An operator must see into a small vacuum chamber. Its sloping aluminium wall has an opening 228 × 88 mm with corners of 3.5. Round it lies a rubber ring of 3.5 cord in a groove 2.7 deep, on a line 245 × 105.

The wall has twelve M5 threads, measured from the opening's middle: five in each of two rows at y = ±62, x = 0, ±66 and ±132, and two more at (±132, 0). The screws are 20 long with 1 mm washers, and the threads are 8.2 deep. The flat wall around offers 400 × 190.

Outside pressure exceeds inside by 95 kPa, about a hundred times an hour. The room is at 20 °C, but the pane may warm by 40 °C. It will be knocked, and wiped clean of electrolyte every day. 120 yearly.

Knocks rule out glass and acrylic, so the pane is clear polycarbonate. Electrolyte solvents can craze it; that is why it must be wiped, and screws make it easy to replace.

The pressure on the ring's area is 0.095 × 25,700 = 2.4 kN. Across the 105 width a 12 mm sheet sees 0.75 × 0.095 × 105² / 12² = 5.5 MPa, low enough for steady use. With the washer, 12 mm also leaves 7 of each screw in its thread.

The plate is 284 × 150, which puts at least 10 between hole centres and edge. The holes are 6 for M5 screws. Polycarbonate grows about 42 millionths per degree more than aluminium: over 146 to the corner screws and 40 °C that is 0.25, and the holes allow 0.5.

It is routed from sheet, with corners of 6 and a 1 mm bevel on the outside.

CAD program (OpenSCAD, mm):

```openscad
// Window.

$fn = 96;

eps = 0.01;

window_w = 284;
window_h = 150;
window_t = 12;
window_r = 6;
window_bevel = 1;
window_pitch = 66;
window_row = 62;
window_hole = 6;
window_screws = [
    for (j = [-1:1], i = [-2:2])
        if (j != 0 || abs(i) == 2) [i * window_pitch, j * window_row]
];

// A rounded plate with its top edge bevelled.
module plate(w, h, t, r, bevel) {
    hull()
        for (x = [-1, 1], y = [-1, 1])
            translate([x * (w / 2 - r), y * (h / 2 - r), 0]) {
                cylinder(r = r, h = t - bevel);
                translate([0, 0, t - bevel])
                    cylinder(r1 = r, r2 = r - bevel, h = bevel);
            }
}

module window() {
    difference() {
        plate(window_w, window_h, window_t, window_r, window_bevel);

        // room for the plastic to grow
        for (p = window_screws)
            translate([p[0], p[1], -eps])
                cylinder(d = window_hole, h = window_t + 2 * eps);
    }
}

window();
```
